Three horizontal brace rods cross the front of our wall-inspection robot. At mid-span they lie in the grooves of a plastic block. We want the front half of that joint: it presses the rods into the block and ties them to a bar end below.

Origin: the centre of the bar's end face, which is 20 x 20 mm with an M5 thread. The rods are 10 mm thick, at heights 66, 94 and 122. Their front sides lie in the same plane as the bar's end. The block's face stands 0.3 mm behind that plane and has through holes for M3 at (±34, 130.5), (±34, 113.5), (±17, 130.5) and (±13, 74.5).

Wheel loads go into the frame elsewhere; this joint only stops the rods from shifting and rattling. Fresh water. Two a year.

Rods and bar end share one plane, so a flat plate does the whole job with no bends. I cut it from 3 mm 5052-H32, which stands up to fresh water.

The plate touches the rods before it can touch the block, which stands 0.3 mm back. Tightening the M3 screws therefore presses the rods to the bottom of their grooves before the plate can close on the block's face.

The outline follows the holes. A head 84 x 28 mm spans the top rod and its six screws. The plate then tapers past the lower pair to a narrow foot, with a 5.5 mm hole for the M5 screw. At that hole the foot is about 16.6 mm wide, which leaves 5.5 mm on each side and stays within the bar's end. A five-sided window takes out metal between the screws. Outer corners are rounded to 3 mm and the window's to 2.5 mm.

CAD program (OpenSCAD, mm):

```openscad
// Centre plate. y is the height, and the centre of the bar's end lies at (0, 240, 0); the plate's back, on bar and rods, is z = 0.

$fn = 96;
eps = 0.01;

ROD_Z = [362, 334, 306];
ROD_SCREW = 8.5;  // the clamp screws stand this far beside a rod
CENTRE_T = 3;
CENTRE_BAR_Z = 240;
CENTRE_HEAD = [84, 28];
CENTRE_SCREW_X = [34, 17, 13];
CLEAR_3 = 3.4;
CLEAR_5 = 5.5;
CENTRE_SCREWS = [
    [CENTRE_SCREW_X[0], ROD_Z[0] + ROD_SCREW],
    [CENTRE_SCREW_X[0], ROD_Z[0] - ROD_SCREW],
    [CENTRE_SCREW_X[1], ROD_Z[0] + ROD_SCREW],
    [CENTRE_SCREW_X[2], ROD_Z[2] + ROD_SCREW]
];

top = ROD_Z[0];
knee = ROD_Z[2];
w = CENTRE_HEAD[0];
h = CENTRE_HEAD[1];
flank = [
    [8, CENTRE_BAR_Z - 9],
    [10, knee - 14],
    [18, knee - 6],
    [26, top - h / 2],
    [w / 2, top - h / 2],
    [w / 2, top + h / 2]
];

module round_outer(r) {
    offset(r = r) offset(delta = -r) children();
}

module round_inner(r) {
    offset(r = -r) offset(delta = r) children();
}

module outline() {
    round_inner(3) round_outer(3)
        polygon(concat(
            flank,
            [for (i = [len(flank) - 1 : -1 : 0]) [-flank[i][0], flank[i][1]]]
        ));
}

module window() {
    round_outer(2.5)
        polygon([
            [-13, knee + 14],
            [13, knee + 14],
            [16, top - 20],
            [0, top + 7],
            [-16, top - 20]
        ]);
}

module hole(d) {
    translate([0, 0, -eps])
        cylinder(d = d, h = CENTRE_T + 2 * eps);
}

difference() {
    linear_extrude(CENTRE_T) outline();

    translate([0, 0, -eps])
        linear_extrude(CENTRE_T + 2 * eps) window();

    for (s = [-1, 1], p = CENTRE_SCREWS)
        translate([s * p[0], p[1], 0]) hole(CLEAR_3);

    translate([0, CENTRE_BAR_Z, 0]) hole(CLEAR_5);
}
```
